The brush roller of a robot vacuum is a plastic tube that needs a closed end with a journal to turn on. Measured from the tube's end face, its bore is 18 mm and narrows by 0.6 degrees a side inward; the tube's rubber sleeve is 25 mm across. Outside, an acetal bearing block begins 2.5 mm from the end face, with a 6.3 mm bore that narrows to 6.1 over its 9.5 mm length. Owners pull that block off to free wound hair, while this end must stay in the tube. The roller turns at about 1,280 rpm, and in a jam up to 13 N may press sideways on the journal. We build 300,000 robots a year.

Plug, flange and journal form one turned shape, injection moulded in PA6, which runs dry against acetal.

The plug is 18.06 mm at the flange and follows the bore's taper, so it grips with about 0.06 mm over its first 6 mm; a chamfered tip starts it. The flange is 25 mm across and 2 mm thick, and covers the end of tube and rubber.

The journal is 6 mm at its root and tapers to 5.8, which suits both the mould and the narrowing bore, with about 0.3 mm of clearance. A small 9 mm shoulder stops 0.2 mm short of the block, so the large flange never rubs.

Plug and journal are both cored, to keep walls near 1.7 mm and the journal round. With 13 N at its tip, 8.2 mm from the shoulder, the hollow journal sees 107 N mm / 20.5 mm³ = 5 MPa.

The model, in build123d:

```python
"""Roller cap. End cap with the journal, shut in by the bearing block."""

from build123d import *

ADD = Mode.ADD
O = (0, 0)
THIN = 2
CORE_D = 22


def polygon(points, r=0):
    """A polygon; r rounds all corners, a third number in a point rounds that one."""
    area = sum(a[0] * b[1] - a[1] * b[0] for a, b in zip(points, [*points[1:], points[0]]))
    with BuildSketch() as s:
        Polygon(*[p[:2] for p in (points if area > 0 else points[::-1])], align=None)
        for p in points:
            if radius := (p[2] if len(p) > 2 else r):
                fillet(s.vertices().sort_by_distance((*p[:2], 0))[0], radius)
    return s.sketch


def turned(profile, mode=ADD, at=O):
    """Revolves a profile of (radius, height) or (radius, height, corner radius) about a vertical axis."""
    with BuildPart() as feature:
        revolve(Plane.XZ * polygon(profile), Axis.Z)
    add(Pos(*at) * Rot(0, 0, 90) * feature.part, mode=mode)


r = CORE_D / 2 - THIN
with BuildPart() as p:
    turned([(0, -10.5), (2.6, -10.5), (2.9, -10), (3, -2.3), (4.5, -2.3), (4.5, -2), (CORE_D / 2 + 1.5, -2), (CORE_D / 2 + 1.5, 0), (r + 0.03, 0), (r - 0.03, 6), (r - 0.5, 7),
            (r - 1.7, 7), (r - 1.9, 0), (1.3, 0), (1.2, -8.5), (0, -8.5)])

result = p.part
```
